Until a filter module is fitted, its slot in the optics deck of a microplate reader has to be closed off. Positions are in mm from the slot's centre.
- The slot is 120 long and 22 wide, with round ends, in a flat deck.
- The deck has M4 threads at (±74, ±13).
- Behind the slot, the foot of a lens mount begins at 25.
- Black foam under the deck already shuts the slot against light; it must be protected from fingers, tools and spills.
- Users reach in here by hand, so nothing may scratch them. Allow for a thumb pressing with 50 N.
- The cover comes off when the module is fitted.
- The reader is made 1,200 times a year, with one cover in each.

A flat cover is enough here, because the foam below does the sealing. It is laser cut from 1.5 mm aluminium, tumbled to take off the sharp edges and black anodised.

At 160 x 48 mm it laps the slot by 20 mm at each end and 13 mm at each side, and its rear edge stays 1 mm clear of the lens mount. The corners are rounded to 3 mm for the hands that reach in. Four 4.5 mm holes match the deck's threads. Over the slot the cover has no hole, since even one of 5.5 mm would let spills and thin tools through to the foam.

The thickness is ample. Across the 22 mm slot, counting only 22 mm of the strip's length, a 50 N thumb gives 50 x 22 / 4 = 275 N mm on a section of 22 x 1.5² / 6 = 8.25 mm³. That is 33 MPa, about a sixth of what the sheet bears before it yields.

CAD program (CadQuery, mm):

```python
"""Blanking strip."""

import cadquery as cq

CLEAR = {3: 3.4, 4: 4.5, 6: 6.6}
STRIP_SIZE = (160, 48)
STRIP_SCREWS = [(x, y) for x in (-74, 74) for y in (-13, 13)]
BLANK_T = 1.5


def blank(size, screws, d):
    return (
        cq.Workplane("XY")
        .rect(*size)
        .extrude(BLANK_T)
        .edges("|Z")
        .fillet(3)
        .faces(">Z")
        .workplane(origin=(0, 0, BLANK_T))
        .pushPoints(screws)
        .hole(CLEAR[d])
    )


def make_blanking_strip():
    return blank(STRIP_SIZE, STRIP_SCREWS, 4)


result = make_blanking_strip()
```
